We need a carrier for the line sensor of our floor cart, 60 a year. It hangs a circuit board between the two steel walls of the chassis.

Heights are from the floor, and the board's centre is the datum in plan. The walls' inner faces are 217.9 mm apart and their lower edges are at 24 mm. Each has two upright slots for M4, centred at 50 mm height, 15 mm before and behind the datum, which give 4 mm of adjustment up and down. The board is 170 x 48 mm, long side across the cart, with 3.2 mm holes on 158 x 36 mm. Its upper face sits at 21.6 mm. A cable socket 7 mm high stands on that face, 36 mm to the left and 15 mm to the rear, and its plug is pulled upward.

Board and cover weigh about 0.1 kg, but may scrape a mat joint. Screws must go in from outside the walls, because nobody can reach inside.

Nobody can hold a nut inside the walls, so the bracket carries its own threads: each leg has two 5.4 mm holes for pressed-in M4 nuts, 30 mm apart at 50 mm height.

It is a U of 1.9 mm mild steel, laser-cut, bent twice and zinc-plated, 217.9 mm over its legs. Steel this thin lets the legs spring to the walls as the screws draw up, so a small error in the bend does no harm. The load is mostly a scrape, which the closed U between two walls takes well.

The floor's upper face lies at 33.6 mm. That is 12 mm above the board, a stock standoff length, pressed into four 4.2 mm holes on 158 x 36 mm. It leaves 10.1 mm under the sheet for the 7 mm socket. A 32 x 16 mm window over the socket lets the plug out upward. The bracket is 58 mm wide, enough for both hole patterns, and its legs end at 62 mm with rounded corners.

The part in build123d (millimetres):

```python
"""Sensor bracket. z counts from the floor, +x is left and +y is rear; the board's centre lies at x = 0, y = -51."""

import math
from build123d import *

SIDES = (1, -1)  # left, right
ENDS = (-1, 1)  # front, rear
THIN_T = 1.9
SHEET_T = 3.04
THIN_R = 2
CLINCH = {3: (4.2, 6.3, 1.5), 4: (5.4, 7.9, 2), 5: (6.4, 8.7, 2), 6: (8.7, 11, 4)}  # self-clinching nuts: hole, body, height
MOUTH_R = 6
CHASSIS_X = 112
AXLE_Y = 190
LINE_Y = AXLE_Y - 250
LINE_ROW = 9
LINE_HOLE_PITCH = (158, 36)
LINE_SOCKET = (36, -15)
LINE_MID = LINE_Y + LINE_ROW
BOARD_T = 1.6
BOARD_R = 4
STANDOFF_L = 12
HOOD_Z = 9
HOOD_H = 11
BRACKET_Z = HOOD_Z + HOOD_H + BOARD_T + STANDOFF_L  # its upper face
BRACKET_W, BRACKET_TOP, BRACKET_WINDOW = 58, 62, (32, 16)
BRACKET_SCREW_Z = 50
BRACKET_SCREW_PITCH = 30
BRACKET_X = CHASSIS_X - SHEET_T  # its thin legs spring to the walls as bent


def grid(pitch, centre=(0, 0)):
    """The four corners of a rectangular hole pattern."""
    return [(centre[0] + a * pitch[0] / 2, centre[1] + b * pitch[1] / 2) for a in SIDES for b in ENDS]


BRACKET_YZ = [(LINE_MID + e * BRACKET_SCREW_PITCH / 2, BRACKET_SCREW_Z) for e in ENDS]
LINE_XY = grid(LINE_HOLE_PITCH, (0, LINE_MID))
LINE_SOCKET_XY = (LINE_SOCKET[0], LINE_MID - LINE_SOCKET[1])  # the line board hangs face down


def folded(points, thickness, radius):
    """The section of a bent sheet, from the corners of its middle line."""
    with BuildSketch() as section:
        with BuildLine():
            FilletPolyline(*points, radius=radius + thickness / 2)
        trace(line_width=thickness)
    return section.sketch


def channel(width, depth, thickness, radius):
    """The section of a bent U, by its outside sizes: its back lies on the x axis, and a negative depth hangs down."""
    half, back = (width - thickness) / 2, math.copysign(thickness / 2, depth)
    return folded([(-half, depth), (-half, back), (half, back), (half, depth)], thickness, radius)


back = BRACKET_Z - THIN_T
with BuildPart() as bracket:
    extrude(Plane.XZ.offset(-LINE_MID) * Pos(0, back) * channel(2 * BRACKET_X, BRACKET_TOP - back, THIN_T, THIN_R), amount=BRACKET_W / 2, both=True)
    fillet(bracket.edges().filter_by(Axis.X).group_by(Axis.Z)[-1], MOUTH_R)
    with BuildSketch(Plane.YZ):
        with Locations(*BRACKET_YZ):
            Circle(CLINCH[4][0] / 2)
    extrude(amount=CHASSIS_X, both=True, mode=Mode.SUBTRACT)
    with BuildSketch(Plane.XY.offset(back)):
        with Locations(*LINE_XY):
            Circle(CLINCH[3][0] / 2)
        with Locations(LINE_SOCKET_XY):
            RectangleRounded(*BRACKET_WINDOW, BOARD_R)
    extrude(amount=THIN_T, mode=Mode.SUBTRACT)

result = bracket.part
```
